Two of these, one on each wall, carry a pull-out rack in a toy dishwasher. Sizes in mm: y back from the cabinet's front edge, z up from the rack's underside.
- The walls are 9 thick, with inner faces 262 apart. Each has 2.1 pilots, 7.5 deep, at y = 39, 108 and 177, z = 2.5. Nothing may come through to the outside.
- On the left wall's inner face a door hinge's leaf, 1 thick, covers y = 0 to 15 from z = -14 to 24. The runner must stay behind it.
- The rack is a flat board, 4 thick, 243 wide and 190 long. A back panel stops it at y = 198. It must slide out completely, with a finger's pull.
- A child pressing on the drawn rack can put 36 N on the front end of each runner; the rack must not tip out.
- Up to z = 15, dishes on the rack leave 20 free beside each wall.
- One part should serve both walls.
- 10,000 a year.

A strip of beech, 15 × 17 mm, is moulded with its groove, cut to 180 mm and drilled. The section and the hole pattern are symmetrical, so the same piece fits left and right.

The groove is 5 high for the 4 mm board and 6 deep. Its floor is 9 mm from the wall, which leaves the rack 0.5 mm of play at each side. The lower lip carries the rack and the upper one keeps it from tipping when drawn. Wax in the groove keeps the pull light.

Both lips are 6 mm thick. If 36 N falls on only 10 mm of lip, right at its edge, the root sees 36 × 6 / 60 = 3.6 MPa across the grain, which beech takes.

Three 3 × 16 screws sit countersunk in the groove's floor, below the rack's path. They pass 9 mm of runner and bite 7 mm into the 9 mm wall. At each screw the groove is widened to 6.5 mm, which lets the head and the driver in. Glue shares the load.

CAD program (CadQuery, mm):

```python
"""Lower runner.

x runs along it from one end, y up from the groove's middle (the brief's z = 2.5), z out from the wall.
x = 0 lies at the brief's y = 18 on the left wall and, turned end for end, at y = 198 on the right.
"""

import cadquery as cq

EDGE_R = 1.5
CLEAR = 3.2
HEAD = 6
RUNNER_W, RUNNER_H, TRACK_H, TRACK_DEEP, RUNNER_END, DRIVER_HOLE = 15, 17, 5, 6, 21, 6.5  # glued and screwed to the sides, the groove waxed
RUNNER_WEB = RUNNER_W - TRACK_DEEP
LOWER_RUNNER_L = 180


def runner_screws(length):
    return (RUNNER_END, length / 2, length - RUNNER_END)


length = LOWER_RUNNER_L
screws = [(x, 0) for x in runner_screws(length)]

runner = (
    cq.Workplane("XY")
    .box(length, RUNNER_H, RUNNER_W, centered=(False, True, False))
    .edges("|X and >Z")
    .fillet(EDGE_R)
)

result = (
    runner.copyWorkplane(cq.Workplane("XY", origin=(0, 0, RUNNER_WEB)))
    .center(length / 2, 0)
    .rect(length, TRACK_H)
    .cutBlind(TRACK_DEEP)
    .copyWorkplane(cq.Workplane("XY", origin=(0, 0, RUNNER_WEB)))
    .pushPoints(screws)
    .circle(DRIVER_HOLE / 2)
    .cutBlind(TRACK_DEEP)
    .pushPoints(screws)
    .cskHole(CLEAR, HEAD, 90)
)
```
